- Holds an encoder hub, a shim and a bearing's inner ring against a collar on a thin aluminium tube.
- Datum: the hub's face under the nut, z = 0, rear positive.
- Tube thread M9 × 0.5 to z = 2.5, interrupted by a 3 mm wide cable groove.
- The hub is backed by a sleeve 10.8 mm outside. Beyond it there is only a 0.7 mm web, which carries a magnet ring with a 0.4 mm air gap.
- The nut sits in a cup 13.4 mm in diameter and 2.4 mm deep, with electrical contacts just outside.
- Tightened to 1 N m from the rear, with thread lock on the thread; removed at each gear service and locked afresh.
- Turns at 34.6 rpm in dry air.
- Yearly need: 1,500.

Tightening must not bend the thin web, or the magnet ring's air gap changes. The nut therefore touches only up to 10.8 mm, right over the sleeve, and its underside slopes away from there to the rim.

At 1 N m the clamping force is about 1 / (0.2 × 0.009) = 560 N. Spread over the 28 mm² of contact that is 20 MPa, harmless to the hub.

There is no room for a socket round a hexagon in the 13.4 mm cup. I make the nut round, 12.6 mm across and 2.2 mm high, and mill one slot across its rear face, 1.5 mm wide and 0.6 mm deep, for a face spanner.

It is drilled, tapped and parted off from C45 bar, faced, slotted and blacked. Steel keeps the slot's edges sound through repeated services.

The model, in build123d:

```python
"""Tube nut."""

from build123d import *

EDGE, LEAD_IN = 0.2, 0.3  # chamfers
SLEEVE_D = 10.8
TUBE_D = 9
TUBE_NUT = (12.6, 2.2)
TUBE_NUT_SLOT = (1.5, 0.6)
DOWN = (Align.CENTER, Align.CENTER, Align.MAX)


def outline(base, *corners):
    """Half section of a round piece as (radius, height above base). A corner is (diameter, height) or (diameter, height, chamfer)."""
    raw, points = [Vector(c[0] / 2, c[1] - base) for c in corners], []
    for k, corner in enumerate(corners):
        ends = [raw[k] + (raw[j % len(raw)] - raw[k]).normalized() * corner[2] for j in (k - 1, k + 1)] if len(corner) == 3 else [raw[k]]
        points += [(p.X, p.Y) for p in ends]
    return points


def section(points):
    return Face(Wire.make_polygon([(r, 0, z) for r, z in points]))


TUBE_NUT_RING = outline(0, (TUBE_D, 0), (SLEEVE_D, 0), (TUBE_NUT[0], LEAD_IN), (*TUBE_NUT, EDGE), (TUBE_D, TUBE_NUT[1]))

with BuildPart() as nut:
    revolve(section(TUBE_NUT_RING), Axis.Z)
    with Locations((0, 0, TUBE_NUT[1])):
        Box(TUBE_NUT_SLOT[0], 2 * TUBE_NUT[0], TUBE_NUT_SLOT[1], align=DOWN, mode=Mode.SUBTRACT)

result = nut.part
```
